- Makes the left wing of a small flapping robot swing back at each end of its stroke, so that the motor only replaces air losses.
- The moving parts have 1.6 kg·mm² of inertia and should ring near 11.5 Hz.
- Stroke up to ±116.5° from rest, 10.9 beats a second, in runs of 3 s. At least 5,000 runs.
- Datum: the wing shaft's axis, at the height of the upper leg; x toward the wing tip, z up.
- It sits round a 4.3 mm arbor that reaches down to z = −6.4. The wheel's underside is at z = 0.4.
- Upper leg: held at y = −2.7, z = 0, from x = 4.3 to 7.5.
- Lower leg: held at y = −2.7, z = −5.85, in a blind hole from x = −4.25 to −8.75.
- The upper holder is a slit 0.58 mm wide, open from below, which pinches the leg without glue. The lower leg's hole is 0.65 mm in diameter, and the leg is glued in. 5 a year.

Ringing near 11.5 Hz takes about (2π × 11.5)² × 1.6 × 10⁻⁶ = 8.4 N·mm/rad. The legs lie 2.7 mm off the axis and run straight off the coil, so its mean diameter is 5.4 mm.

Nine coils of 0.6 mm music wire give 200,000 × 0.6⁴ / (64 × 5.4 × 9.2) = 8.2 N·mm/rad with the free legs counted, or 11.4 Hz. At a pitch of 0.65 mm they fill the 5.85 mm between the legs and leave room for the third of a turn that winding adds.

Wound up, the inside shrinks from 4.8 to 4.6 mm and still clears the arbor.

The price is stress: 16.7 N·mm at full stroke gives about 860 MPa, reversed at each beat. The wire is stress-relieved after coiling. I estimate 8,000 runs, to be tested.

The lower leg, 8.6 mm long, stops 0.15 mm short of its hole's end.

The model, in build123d:

```python
"""Left spring."""

from math import cos, radians, sin
from build123d import *

SWEEP_LEFT = 0
WIRE_D, COILS, COIL_PITCH = 0.6, 9, 0.65
COIL_R = 2.7
UPPER_LEG, LOWER_LEG = 7.5, 8.6
SPRING_H = COILS * COIL_PITCH


def polar(r, angle):
    return r * cos(radians(angle)), r * sin(radians(angle))


def spring_path(sweep):
    """Lower leg, coils, upper leg. The upper leg lies at z = 0 and turns with the wing."""
    turn = 360 * COILS + sweep
    with BuildLine() as path:
        Line((-LOWER_LEG, COIL_R, -SPRING_H), (0, COIL_R, -SPRING_H))
        steps = 12 * COILS
        coil = Spline(*[(*polar(COIL_R, 90 - turn * k / steps), SPRING_H * (k / steps - 1)) for k in range(steps + 1)], tangents=[(1, 0, 0), polar(1, -sweep)], tangent_scalars=(1, 1))
        Line(coil @ 1, coil @ 1 + polar(UPPER_LEG, -sweep))
    return path.wire()


path = mirror(spring_path(SWEEP_LEFT), Plane.XZ)

with BuildPart() as spring:
    with BuildSketch(Plane(path @ 0, z_dir=path % 0)):
        Circle(WIRE_D / 2)
    sweep(path=path, is_frenet=True)

result = spring.part
```
